A hand-worked fastener holds the battery cover of a racing drone shut; two are used, one on each side.

Along its axis, from the outer face of a threaded insert in the body (inward positive):
- Insert: M4 x 0.7, from 0 to 6 mm.
- The cover's tongue: from 10.2 to 14.8 mm, with a 3.4 mm hole. Shut, the hole's centre is 0.2 mm below the axis. Before closing, the gasket holds the cover another 0.65 mm low.
- A silicone washer, 5 x 7.5 x 1 mm, lies round the insert, on the floor of a 7.9 mm recess level with the insert's face, and must be squeezed, not crushed.

It must:
- draw the cover up and hold about 10 N across the axis;
- work without tools and stay in the body while the cover is off;
- resist rain and mud.

600 a year.

Everything lies on one axis, so this is a turned part: 7075-T6 bar, threaded, knurled and anodised black.

The 3 mm pin is slimmer than the M4 thread's core, so it passes through the insert. It enters the tongue by 3.5 mm. Its end tapers to 0.8 mm: with the cover 0.65 mm low, the hole is 0.85 mm off the axis, and the point still finds it. The cone then lifts the cover, and the full pin holds it.

About five and a half turns draw the pin clear, with more than 4 mm of thread still in the insert, so the fitting stays in the body.

Under the 7.5 mm head is a shoulder 5 mm across and 0.8 long. It tightens metal to metal on the insert and leaves the 1 mm washer squeezed by a fifth. The head is 5.5 mm long for the fingers, with a rounded edge.

The part in build123d (millimetres):

```python
"""Side fitting. A knurled thumb screw M4 that stays in the shell; its coned pin enters the belly cover's tongue. z = 0 is under its head, 0.8 outside the insert's face; Z points outward."""

from build123d import *

KNOB_D = 7.5
KNOB_L = 5.5
KNOB_EDGE = 1.2
KNOB_M = 4
KNOB_INSERT_D = 5
KNOB_RELIEF, KNOB_THREAD_END, KNOB_REACH = 1.5, 9.5, 14.5  # the first below the shoulder, the others below the head; five and a half turns free the cover
KNOB_PIN, KNOB_POINT, KNOB_CONE = 3, 0.8, 1.2  # the cone draws the cover shut, the pin holds it
KNOB_SEAL_GAP = 0.8


def turned(*outline):
    """A solid of revolution about Z from (radius, z) corners."""
    with BuildPart() as part:
        with BuildSketch(Plane.XZ):
            Polygon(*outline, align=None)
        revolve(axis=Axis.Z)
    return part.part


r, shoulder, thread, pin = KNOB_D / 2, KNOB_INSERT_D / 2, KNOB_M / 2, KNOB_PIN / 2
relief, tip = -KNOB_SEAL_GAP - KNOB_RELIEF, -KNOB_REACH
with BuildPart() as knob:
    add(turned((0, KNOB_L), (r, KNOB_L), (r, 0.3), (r - 0.3, 0), (shoulder, 0), (shoulder, -KNOB_SEAL_GAP), (pin, -KNOB_SEAL_GAP), (pin, relief),
               (thread, relief), (thread, thread - pin - KNOB_THREAD_END), (pin, -KNOB_THREAD_END), (pin, tip + KNOB_CONE), (KNOB_POINT / 2, tip), (0, tip)))
    fillet(knob.edges().group_by(Axis.Z)[-1], KNOB_EDGE)

result = knob.part
```
